Ground plate of a two-axis stage. It holds two parallel guide rails and a screw drive over an opening for a hanging spray head. Coordinates (x, y) in mm.

- Rails: 260 long, 15 wide, along y at x ±180, centred at y 20; M3 at 40 pitch, entering 6.5. One carriage runs on each, so the rails must be parallel.
- Drive housing: M5 from below at (234 and 278; 223 and 239), 4 mm dowel at (256, 213). Screw's end bearing: M5 at (241 and 271; -109), dowel at (256, -109).
- End stops: M4 at (184 and 220; -120 and 214). Junction box: M4 at (-288 and -228, 250).
- The head sweeps x ±130, y -145 to 95.
- Stands on 1.2 mm sheet, with M6 screws from below at (±285, ±160). The sheet has 12 mm holes for the heads of the drive's M5 screws.
- Moving load 65 N; a stall pushes a stop with 390 N. Clean air.
- 30 a year.

The sheet below is too thin to keep rails true, so this plate must be the stiff member: 10 mm 6061-T6, 600 x 445 mm, anodised. With its window it weighs 196,440 mm² x 10 x 2.7 g/cm³ = 5.3 kg.

The outline and the 280 x 252 mm window are laser-cut. The window clears the head's sweep by 5 mm or more.

A laser edge would not align rails. Each gets a milled seat 1 mm deep and 15.1 mm wide, and both seats are cut in one set-up, so they are as parallel as the machine. A rail has 0.1 mm of play in its seat, so each is pushed against the seat's inner wall while its screws are tightened. The 9 mm left under them takes the full 6.5 mm of M3 thread.

The drive's screws come from below through 5.5 mm holes, which leave some play; one pressed dowel under each block sets the screw's line. Other holes are drilled in a jig, and those for M3, M4 and M6 are threaded.

CAD program (CadQuery, mm):

```python
"""Stage base."""

import cadquery as cq

PLATE_T = 10
RAIL_L = 260
RAIL_W = 15
RAIL_PITCH = 40
RAIL_SEAT = 1
STOP_T = 12
STOP_SCREWS = 36
BUFFER_L = 10
OVERTRAVEL = 1
PRESS = -0.02
DOWEL_D = 4
DOWEL_PRESS = DOWEL_D + PRESS
HOUSING_FEET = [(x, z) for x in (-22, 22) for z in (-36, -20)]
HOUSING_DOWELS = [(0, -10)]  # each block has one, under the screw, which lines it up
END_BLOCK_T = 14
END_BLOCK_SCREWS = 30
TRAVEL = 200
STAGE_W = 600
STAGE_Y = (-175, 270)
STAGE_SCREWS = (570, 320)
STAGE_WINDOW_W, STAGE_WINDOW_Y = 280, (-152, 100)
Y_RAIL_X, RAIL_Y, Y_SCREW_X, Y_HOUSING_Y, Y_END_Z = 180, 20, 256, 203, 305
Y_STOP_X = 202  # close to the screw, so that a stall does not rack the carriages
BEAM_Y = (-3, 97)
Y_STOPS_Y = (BEAM_Y[0] - TRAVEL / 2 - OVERTRAVEL - BUFFER_L, BEAM_Y[1] + TRAVEL / 2 + OVERTRAVEL + BUFFER_L)
STAGE_BOX_AT = (-258, 250)
BOX_SCREWS = 60
CLEAR = {3: 3.4, 4: 4.5, 5: 5.5, 6: 6.6}


def corners(w, h, x=0, y=0):
    return [(x + i * w / 2, y + k * h / 2) for i in (-1, 1) for k in (-1, 1)]


def pair(pitch, middle=0):
    return [middle - pitch / 2, middle + pitch / 2]


def mid(span):
    return (span[0] + span[1]) / 2


def patch(xs, ys, radius, depth):
    """A rounded plate between two x and two y, down from z = 0."""
    return (
        cq.Workplane("XY", origin=(mid(xs), mid(ys), 0))
        .rect(xs[1] - xs[0], ys[1] - ys[0])
        .extrude(-depth)
        .edges("|Z")
        .fillet(radius)
    )


RAIL_SCREWS = [(k - RAIL_L // RAIL_PITCH / 2) * RAIL_PITCH for k in range(RAIL_L // RAIL_PITCH + 1)]
Y_RAIL_SCREWS = [(x, RAIL_Y + s) for x in pair(2 * Y_RAIL_X) for s in RAIL_SCREWS]
Y_STOP_SCREWS = [(x, y) for x in pair(STOP_SCREWS, Y_STOP_X) for y in (Y_STOPS_Y[0] - STOP_T / 2, Y_STOPS_Y[1] + STOP_T / 2)]
Y_DRIVE_FEET = HOUSING_FEET + [(x, Y_END_Z + END_BLOCK_T / 2) for x in pair(END_BLOCK_SCREWS)]
Y_DRIVE_PINS = HOUSING_DOWELS + [(0, Y_END_Z + END_BLOCK_T / 2)]
Y_DRIVE_SCREWS, Y_DRIVE_DOWELS = [[(Y_SCREW_X + x, Y_HOUSING_Y - z) for x, z in points] for points in (Y_DRIVE_FEET, Y_DRIVE_PINS)]
STAGE_BOX_SCREWS = [(x, STAGE_BOX_AT[1]) for x in pair(BOX_SCREWS, STAGE_BOX_AT[0])]
RAIL_SEAT_L, RAIL_SEAT_W, RAIL_SEAT_R = RAIL_L + 10, RAIL_W + 0.1, 4.5

base = (
    patch(pair(STAGE_W), STAGE_Y, 5, PLATE_T)
    .cut(patch(pair(STAGE_WINDOW_W), STAGE_WINDOW_Y, 10, PLATE_T))
    .faces(">Z")
    .workplane(origin=(0, 0, 0))
    .pushPoints(Y_RAIL_SCREWS)
    .hole(3)
    .pushPoints(Y_STOP_SCREWS + STAGE_BOX_SCREWS)
    .hole(4)
    .pushPoints(Y_DRIVE_SCREWS)
    .hole(CLEAR[5])
    .pushPoints(Y_DRIVE_DOWELS)
    .hole(DOWEL_PRESS)
    .pushPoints(corners(*STAGE_SCREWS))
    .hole(6)
)
for x in pair(2 * Y_RAIL_X):
    base = base.cut(patch(pair(RAIL_SEAT_W, x), pair(RAIL_SEAT_L, RAIL_Y), RAIL_SEAT_R, RAIL_SEAT))

result = base
```
